- Links the finger knob on a grill's front to the thermostat's crank, over 45 mm of travel in x.
- Datum: centre of the grill, z 0 on the worktop, y to the rear; mm.
- Guide posts: 6.1 across at (±45, −70), with shoulders at z 16 and 9 mm washers at z 18.5.
- Crank: pin 4.2 across, reaching down to z 13.7, 35 from a spindle at (0, −25); it swings 40° each way, and the crank's underside is at z 20.2. Turning it takes 50 N mm. The pin comes from above and must find its place blind.
- Knob: plated, so it must be insulated from the crank. Its socket, 6.2 × 1.8 at the mouth, is at z 37.5 and ends at y −124.
- Front wall: inner face y −113.5, with a 5 mm high slot. A hot frame begins at y −103 above z 33 and leans forward to y −103.8 at z 38.3; it backs the arm when the knob is pushed. A rail on the shell's floor, with its rear face at y −107 and its top at z 32, backs the arm when the knob is pulled.
- The crank is hot; finger force stays under 10 N.
- 100,000 a year.

Insulation and a hot crank pin together point to PPS-GF40, injection moulded in one piece.

A flat bar, 150 × 18 × 2.2 mm, runs on the two posts in slots 6.4 mm wide. The finger pushes 71 mm away from the pin's line at the ends of the stroke, so the posts take at most 71 / 90 = 0.8 of the force each. At a friction of 0.3 that costs at most about half the push, and the bar does not jam. The crank itself needs 50 / (35 × cos 40°) = 1.9 N, or 50 / (35 × (cos 40° − 0.3 × sin 40°)) = 2.5 N with the pin's friction in its slot, so the finger needs about 4.7 N, or 6.4 N with the tilt that the knob's height above the bar adds.

The crank's pin runs in a cross slot 4.5 mm wide. Above it a 45 degree funnel opens to 10.9 mm and leads the pin in during assembly.

An arm 20 mm wide rises between front wall and frame and ends in a tang, 6 × 1.6 mm, through the wall's slot. Small barbs on the tang hold the knob. The guide slots are 2 mm longer than the travel needs, so they never act as the stops.

CAD program (CadQuery, mm):

```python
"""Slider. Moulded, so that it insulates the plated knob from the thermostat, in a plastic that bears the hot crank."""

from math import asin, cos, degrees, radians, tan
import cadquery as cq

BASE_HALF = 116.5
SLOT_Z = 37.5
STROKE = 45
WELL_Z = 33
STAT_Y = -25
SLIDER_Y, SLIDER_Z, SLIDER_W, SLIDER_L, SLIDER_T = -70, 16, 18, 150, 2.2
GUIDE_SPAN = 90
GUIDE_D = 6.2
ARM_W, ARM_Y, ARM_END, ARM_LEAN, TANG_W, TANG_T = 20, -104, -111.5, 3, 6, 1.6
YOKE_Z, FUNNEL_Z, FUNNEL_H = 13.2, 19.6, 3.2  # the funnel leads the crank's pin into the yoke
BARB, BARB_L, BARBS_AT = 0.3, 2, (4, 6.5)  # from the tang's end
CRANK_R = 35
CRANK_PIN = 4.2
KNOB_Y = -123
TANG_END = KNOB_Y - 1
SWING = degrees(asin(STROKE / 2 / CRANK_R))


def slope(angle):
    return tan(radians(angle))


def arm_y(z):
    """The back of the slider's arm."""
    return ARM_Y - (z - WELL_Z) * slope(ARM_LEAN)


def yoke(wall, z0, z1, draft):
    """The slot in which the crank's pin runs, widened by a wall."""
    r = CRANK_PIN / 2 + 0.15 + wall
    y0, y1 = STAT_Y - CRANK_R - 1 - r, STAT_Y - CRANK_R * cos(radians(SWING)) + 1 + r
    outline = cq.Sketch().rect(2 * r, y1 - y0).vertices().fillet(r - 0.3)
    body = cq.Workplane("XY").placeSketch(outline).extrude(abs(z1 - z0), taper=draft)
    if z1 < z0:
        body = body.mirror("XY")
    return body.translate((0, (y0 + y1) / 2, z0))


top, low, high = SLIDER_Z + SLIDER_T, SLOT_Z - TANG_T / 2, SLOT_Z + TANG_T / 2
side = [(SLIDER_Y, SLIDER_Z), (SLIDER_Y, top), (arm_y(top), top), (arm_y(high), high), (ARM_END, high), (ARM_END, low),
        (arm_y(low) - SLIDER_T, low), (arm_y(SLIDER_Z) - SLIDER_T, SLIDER_Z)]

arm = (
    cq.Workplane("YZ")
    .polyline(side)
    .close()
    .extrude(ARM_W / 2, both=True)
    .intersect(
        cq.Workplane("XY", origin=(0, 0, SLIDER_Z))
        .rect(ARM_W, 2 * BASE_HALF)
        .extrude(high - SLIDER_Z, taper=1)
    )
)

plate = (
    cq.Workplane("XY", origin=(0, SLIDER_Y, SLIDER_Z))
    .rect(SLIDER_L, SLIDER_W)
    .extrude(SLIDER_T)
    .edges("|Z")
    .fillet(3)
    .rarray(GUIDE_SPAN, 1, 2, 1)
    .slot2D(STROKE + GUIDE_D + 2, GUIDE_D + 0.2)
    .cutBlind(SLIDER_T)
)

tang = (
    cq.Workplane("XY", origin=(0, (ARM_END + TANG_END) / 2, low))
    .rect(TANG_W, ARM_END - TANG_END)
    .extrude(TANG_T)
    .edges("|Z and <Y")
    .fillet(1)
)
for at in BARBS_AT:
    barb = (
        cq.Workplane("XY", origin=(0, 0, low))
        .polyline([(TANG_W / 2, TANG_END + at - BARB_L), (TANG_W / 2 + BARB, TANG_END + at), (TANG_W / 2, TANG_END + at)])
        .close()
        .extrude(TANG_T)
    )
    tang = tang.union(barb).union(barb.mirror("YZ"))

slider = (
    arm.union(plate)
    .union(tang)
    .union(yoke(FUNNEL_H + 1, SLIDER_Z, FUNNEL_Z, 1))
    .union(yoke(1.8, SLIDER_Z, YOKE_Z, 1))
    .cut(yoke(0, YOKE_Z, FUNNEL_Z, 0))
    .cut(yoke(FUNNEL_H, FUNNEL_Z, FUNNEL_Z - FUNNEL_H, 45))
)

result = slider
```
